This piece is the frame of a micro servo: motor, sensor and board hang below its deck, gears run above. Datum: deck top, case centre; x toward the output, z up.

- Outline 22.9 x 12 mm, corners R1.2, from z 0 down to -7.7
- Motor at x -5.3, from below: can Ø10, flats 8 mm apart across x, front at z -1.2, bush Ø4 x 1; 1.1 mN m
- Potentiometer at x 5.5, from above: 8.4 mm square, 4 thick, top at -0.15, corners cut 1 mm (motor side) and 2.5 mm; pushed down with 120 N
- Gear pin Ø1 at x -0.2, foot at -2.3; its first gear rides at +0.15
- Four 1.2 mm screws pass at (±9.8, ±4.35)
- Covers have rebates 0.56 deep, 0.57 inside the outline, 15.7 long at the sides, 4.7 at the ends
- Lead: three 1 mm cores in a 3.3 mm notch at the +x end, floor at -12.8, to be gripped
- 500,000 a year

Everything locates from one deck, so I mould deck, pockets and walls in one shot of ABS. Walls and deck are 1.2 mm, with 0.6 degree draft.

A partition and a rib, both 1.3 mm thick, stand 8.1 mm apart and take the motor's torque on its flats. Its bush sits in a 4.1 mm hole with six crush ribs that bite 0.045 mm, so it is centred despite moulding scatter. The can is wider than the 9.6 mm between the walls, so a 10.2 mm round relief is cut into them.

The potentiometer drops between eight crush ribs onto two ledges. Each ledge supports 3 x 1 mm of it, so 120 N gives 20 MPa.

The pin's seat is blind and 0.015 mm tight, and a foot under the deck deepens it. A 0.15 mm boss round it carries the first gear.

Lips 0.5 mm high enter both covers' rebates. A tongue at the lead's end stops 0.8 mm above the notch's floor and squeezes the cores by a fifth.

The model, in FreeCAD:

```python
"""Middle case."""

import math
import FreeCAD as App
import Part
from FreeCAD import Vector

CASE_L, CASE_W, CORNER_R = 22.9, 12, 1.2
WALL, DRAFT, INSIDE_R = 1.2, 0.6, 0.3
BOTTOM_H, MIDDLE_H = 8.8, 7.7
LIP_H, LIP_SET, LIP_PLAY, LIP_TAPER = 0.5, 0.6, 0.03, 8  # stepped lips at both seams
LIP_L, LIP_W = 15.6, 4.6  # length of the lips along the sides and across the ends
RIB_T = 1.3
SCREW_X, SCREW_Y, COLUMN_R = 9.8, 4.35, 1.75
SCREW_SPOTS = [(i * SCREW_X, j * SCREW_Y) for i in (-1, 1) for j in (-1, 1)]
SCREW_CLEAR_D = 1.35
OUTPUT_X, PIN_X, MOTOR_X = 5.5, -0.2, -5.3
PIN_GRIP = 0.015
END_PLAY = 0.15
SEAT_PLAY = 0.05
CRUSH_R, CRUSH = 0.2, 0.045  # crush ribs stand out of a pressed seat and bite so deep: they centre the part and take up the scatter
LEAD_IN = 0.3
BORE_CHAMFER = 0.1
TURRET_H = 10.8
ROOF_T = 1.1
ROOF_Z = TURRET_H - ROOF_T
PIN_D, PIN_L, PIN_FOOT_R, PIN_FOOT_H = 1, 12, 1, 2.5
PIN_DEPTH = PIN_L - ROOF_Z
MOTOR_ROOM_R, MOTOR_RIB_H = 5.1, 5
POT_LEDGE_W, POT_LEDGE_Y, POT_RIB_PITCH = 3, 3.2, 2
NOTCH_W = 3.3
TONGUE_Z = 4.5
GEAR_1_Z = END_PLAY
MOTOR_FLATS = 8
BUSH_D = 4
POT_W, POT_H, POT_CORNERS = 8.4, 4, (1, 2.5)
POT_Z = -END_PLAY  # its top, just under the deck's face
DOWN = Vector(0, 0, -1)


def draft_inset(height, angle=DRAFT):
    """How far a drafted wall leans in over its height."""
    return abs(height) * math.tan(math.radians(angle))


def polar(centre, r, angle):
    return centre + Vector(r * math.cos(angle), r * math.sin(angle), 0)


def four_corners(corner, z):
    """A closed outline: the arcs of one corner, mirrored into all four and joined by lines."""
    corners = [
        [Vector(i * p.x, j * p.y, z) for p in corner][:: i * j]
        for i, j in ((1, 1), (-1, 1), (-1, -1), (1, -1))
    ]
    edges = []
    for k, points in enumerate(corners):
        edges.append(Part.LineSegment(corners[k - 1][-1], points[0]).toShape())
        for n in range(0, len(points) - 2, 2):
            edges.append(Part.Arc(*points[n:n + 3]).toShape())
    return Part.Wire(edges)


def case_outline(z=0, inset=0):
    r = CORNER_R - inset
    centre = Vector(CASE_L / 2 - CORNER_R, CASE_W / 2 - CORNER_R, 0)
    return four_corners([polar(centre, r, a) for a in (0, math.pi / 4, math.pi / 2)], z)


def room_outline(z=0, inset=0):
    """The inside of a shell, with a screw column in each corner."""
    fillet_r = 2 * INSIDE_R
    reach = COLUMN_R + fillet_r
    column = Vector(SCREW_X, SCREW_Y, 0)
    a1 = -math.pi / 2 - math.asin((SCREW_X - (CASE_L / 2 - WALL - fillet_r)) / reach)
    a2 = -math.pi + math.asin((SCREW_Y - (CASE_W / 2 - WALL - fillet_r)) / reach)
    fillet_1, fillet_2 = polar(column, reach, a1), polar(column, reach, a2)
    r = fillet_r - inset
    corner = [
        polar(fillet_1, r, 0),
        polar(fillet_1, r, (a1 + math.pi) / 2),
        polar(fillet_1, r, a1 + math.pi),
        polar(column, COLUMN_R + inset, (a1 + a2) / 2),
        polar(fillet_2, r, a2 + math.pi),
        polar(fillet_2, r, (a2 + 1.5 * math.pi) / 2),
        polar(fillet_2, r, math.pi / 2),
    ]
    return four_corners(corner, z)


def drafted_block(x, y, length, width, z, height, angle=DRAFT):
    """A block centred on (x, y) that narrows from z to its far end."""
    outlines = []
    for level, inset in ((z, 0), (z + height, draft_inset(height, angle))):
        a, b = length / 2 - inset, width / 2 - inset
        corners = [(-a, -b), (a, -b), (a, b), (-a, b), (-a, -b)]
        outlines.append(Part.makePolygon([Vector(x + i, y + j, level) for i, j in corners]))
    return Part.makeLoft(outlines, True, True)


def lips(z, height):
    """Four straight lips between the columns."""
    width, middle = WALL - LIP_SET, (WALL + LIP_SET) / 2
    blocks = []
    for i in (-1, 1):
        blocks.append(drafted_block(0, i * (CASE_W / 2 - middle), LIP_L, width, z, height, LIP_TAPER))
        blocks.append(drafted_block(i * (CASE_L / 2 - middle), 0, width, LIP_W, z, height, LIP_TAPER))
    return blocks


def ribbed_seat(x, z, d, ribs, height):
    """A round seat with crush ribs, for a bush of diameter d."""
    seat = Part.makeCylinder(d / 2 + SEAT_PLAY, height, Vector(x, 0, z))
    for i in range(ribs):
        spot = polar(Vector(x, 0, z), d / 2 - CRUSH + CRUSH_R, math.pi + i * 2 * math.pi / ribs)
        seat = seat.cut(Part.makeCylinder(CRUSH_R, height, spot))
    return seat


def pot_outline(x, z, play=0, grow=0):
    """The potentiometer's outline with play, then offset by grow."""
    h = POT_W / 2 + play + grow
    a, b = [c + (2 - math.sqrt(2)) * grow for c in POT_CORNERS]
    points = [
        (-h, a - h), (a - h, -h), (h - b, -h), (h, b - h),
        (h, h - b), (h - b, h), (a - h, h), (-h, h - a), (-h, a - h),
    ]
    return Part.makePolygon([Vector(x + i, j, z) for i, j in points])


def pot_pocket():
    """The drafted pocket that takes the potentiometer from above, down to its ledges."""
    bottom = pot_outline(OUTPUT_X, POT_Z - POT_H, SEAT_PLAY)
    top = pot_outline(OUTPUT_X, 0, SEAT_PLAY, draft_inset(POT_H - POT_Z))
    return Part.makeLoft([bottom, top], True, True)


def shell_room(z, depth):
    """The drafted room inside a shell, from its mouth at z, with a rounded far end."""
    room = Part.makeLoft([room_outline(z), room_outline(z + depth, draft_inset(depth))], True, True)
    far_edges = [e for e in room.Edges if e.CenterOfMass.z > z + depth - 0.01]
    return room.makeFillet(INSIDE_R, far_edges)


def make_middle_case():
    motor_side, pot_rib = MOTOR_FLATS / 2 + SEAT_PLAY, POT_W / 2 - CRUSH + CRUSH_R
    in_wall_x, in_wall_y = (CASE_L - WALL) / 2, (CASE_W - WALL) / 2

    case = Part.makeLoft([case_outline(-MIDDLE_H), case_outline(0, draft_inset(MIDDLE_H))], True, True)
    case = case.multiFuse(lips(0, LIP_H) + lips(-MIDDLE_H, -LIP_H))
    case = case.cut(shell_room(-MIDDLE_H, MIDDLE_H - WALL))
    motor_room_h = MIDDLE_H + LIP_H - WALL
    case = case.cut(Part.makeCone(MOTOR_ROOM_R, MOTOR_ROOM_R - draft_inset(motor_room_h), motor_room_h,
                                  Vector(MOTOR_X, 0, -MIDDLE_H - LIP_H)))

    # tongue that closes the lead's notch and grips the lead
    case = case.fuse(drafted_block(in_wall_x, 0, WALL, NOTCH_W - 2 * LIP_PLAY, -MIDDLE_H, TONGUE_Z - BOTTOM_H))

    # a partition and a rib hold the motor by its flats
    partition = drafted_block(MOTOR_X + motor_side + RIB_T / 2, 0, RIB_T, 2 * in_wall_y, -WALL, -MOTOR_RIB_H)
    rib_l = in_wall_x + MOTOR_X - motor_side
    rib = drafted_block(-in_wall_x + rib_l / 2, 0, rib_l, RIB_T, -WALL, -MOTOR_RIB_H)
    case = case.multiFuse([partition, rib])

    # seat of the motor's bush
    case = case.cut(ribbed_seat(MOTOR_X, -WALL, BUSH_D, 6, WALL))
    case = case.cut(Part.makeCone(BUSH_D / 2 + END_PLAY, BUSH_D / 2 - 2 * CRUSH, LEAD_IN, Vector(MOTOR_X, 0, -WALL)))

    pin_foot = Part.makeCone(PIN_FOOT_R, PIN_FOOT_R - draft_inset(PIN_FOOT_H), PIN_FOOT_H,
                             Vector(PIN_X, 0, -WALL), DOWN)
    thrust_face = Part.makeCylinder(PIN_FOOT_R, GEAR_1_Z, Vector(PIN_X, 0, 0))  # thrust face of the first gear
    case = case.multiFuse([pin_foot, thrust_face])

    # blind press seat for the gear pin
    pin_r, pin_mouth = (PIN_D - PIN_GRIP) / 2, Vector(PIN_X, 0, GEAR_1_Z)
    case = case.cut(Part.makeCylinder(pin_r, PIN_DEPTH + GEAR_1_Z, pin_mouth, DOWN))
    case = case.cut(Part.makeCone(pin_r + BORE_CHAMFER, pin_r - BORE_CHAMFER, 2 * BORE_CHAMFER, pin_mouth, DOWN))

    # two ledges carry the potentiometer, and with it the push that puts a horn on
    ledges = [
        drafted_block(OUTPUT_X, i * (POT_LEDGE_Y + in_wall_y) / 2, POT_LEDGE_W, in_wall_y - POT_LEDGE_Y,
                      -WALL, POT_Z - POT_H)
        for i in (-1, 1)
    ]
    case = case.multiFuse(ledges)
    case = case.cut(pot_pocket())

    # its crush ribs: two on each side, two at each end
    crush_ribs = []
    for i in (-1, 1):
        for j in (-1, 1):
            side = Vector(OUTPUT_X + i * POT_RIB_PITCH / 2, j * pot_rib, 0)
            end = Vector(OUTPUT_X + i * pot_rib, j * POT_RIB_PITCH / 2, 0)
            crush_ribs.append(Part.makeCylinder(CRUSH_R, POT_H - POT_Z, side, DOWN))
            crush_ribs.append(Part.makeCylinder(CRUSH_R, WALL, end, DOWN))
    case = case.multiFuse(crush_ribs)
    pot_mouth = [
        pot_outline(OUTPUT_X, 0, END_PLAY),
        pot_outline(OUTPUT_X, -LEAD_IN, END_PLAY, -draft_inset(LEAD_IN, 40)),
    ]
    case = case.cut(Part.makeLoft(pot_mouth, True, True))

    for x, y in SCREW_SPOTS:
        case = case.cut(Part.makeCone(SCREW_CLEAR_D / 2 + draft_inset(MIDDLE_H), SCREW_CLEAR_D / 2, MIDDLE_H,
                                      Vector(x, y, -MIDDLE_H)))
    return case.removeSplitter()


result = make_middle_case()
Part.show(result)
```
